Design the lever that lifts the vertical slide of a probe positioner when a micrometer presses on its other end. Datum: pivot axis, at mid width of the lever.

- Pivot: 3.97 mm shank, across a tunnel 8.2 mm wide. Swing 7.7 degrees each way.
- Front: a 623 bearing (10 x 4 mm, bore 3) with a 0.2 mm shim on each side and a pin 3 x 8 mm. Its axis is 32.5 mm ahead of the pivot and 3.5 mm below. It must stand clear above the lever to meet a flat pad.
- Rear: a pressure capsule 20 mm across stands on the lever, 32.5 mm behind the pivot and 7 mm to one side. Its seat is 1 mm above the pivot axis. It has an M3 stud 5.8 mm long, with a nut 2.4 mm thick below.
- Load up to 13 N down at the capsule; any play shows at the needle.
- 200 a year, greased, indoors.

Equal arms of 32.5 mm pass the micrometer's motion on one to one. The lever is 8 mm wide, which leaves 0.1 mm a side in the tunnel and guides it on the full length of its 4 mm bore.

The stud fixes the tail's thickness: 5.8 mm less the nut leaves room for 3 mm. Near the tail's root, where it is 3.5 mm thick, bending gives 13 x 12.5 / (8 x 3.5² / 6) = 10 N/mm². That is very little for 42CrMo4, so the section is there for stiffness. Over its last 10 mm the tail widens to one side to carry the offset capsule.

At the front a fork 4.5 mm wide takes bearing and shims, 4.4 mm together. The cheeks are 1.75 mm thick, too slender to press a pin into, so their 3.03 mm holes are a slip fit and the pin is bonded.

I mill it from bar, ream the pivot bore and phosphate it, which holds grease.

CAD program (CadQuery, mm):

```python
"""Lever."""

import cadquery as cq

POST_X = 14
POST_Y = 22
EAR_T = 3
FORK_W, FORK_DEPTH = 4.5, 5.6
AXLE_SEAT = 3.03
PIVOT = (7, -10.5, 28)
PIVOT_D = 4
LEVER_W = 8
LEVER_DROP = 3.5
TAIL_TOP, TAIL_W = 1, 10
LEVER_ARM = POST_Y - PIVOT[1]
STUD_HOLE = 3.2


def block(x, y, z):
    return cq.Workplane(origin=(min(x), min(y), min(z))).box(
        *(abs(b - a) for a, b in (x, y, z)), centered=False)


nose, end, under, stud_x = -LEVER_ARM, LEVER_ARM + TAIL_W / 2, TAIL_TOP - EAR_T, POST_X - PIVOT[0]

lever = (
    cq.Workplane("YZ").workplane(offset=-LEVER_W / 2)
    .polyline([
        (nose, -LEVER_DROP - 3), (4, -4.5), (24, under), (end, under), (end, TAIL_TOP), (18, TAIL_TOP),
        (3, 4.5), (-3, 4.5), (-18, 3 - LEVER_DROP), (nose, 3 - LEVER_DROP)])
    .close()
    .extrude(LEVER_W)
    .edges(cq.selectors.NearestToPointSelector((0, 18, TAIL_TOP))).fillet(6)
    .edges(cq.selectors.NearestToPointSelector((0, -18, 3 - LEVER_DROP))).fillet(6)
)
lever = lever.union(block((0, stud_x + 4), (end - TAIL_W, end), (under, TAIL_TOP)))
lever = lever.union(
    cq.Workplane("YZ", origin=(-LEVER_W / 2, nose, -LEVER_DROP)).circle(3).extrude(LEVER_W))

side = cq.Workplane("YZ", origin=(LEVER_W / 2, 0, 0))
top = cq.Workplane("XY", origin=(0, 0, TAIL_TOP))
lever = (
    lever
    .copyWorkplane(side).pushPoints([(nose, -LEVER_DROP)]).hole(AXLE_SEAT, LEVER_W)
    .cut(block((-FORK_W / 2, FORK_W / 2), (nose - 4, nose + FORK_DEPTH), (-9, 9)))
    .copyWorkplane(side).pushPoints([(0, 0)]).hole(PIVOT_D, LEVER_W)
    .copyWorkplane(top).pushPoints([(stud_x, LEVER_ARM)]).hole(STUD_HOLE, EAR_T)
)

result = lever
```
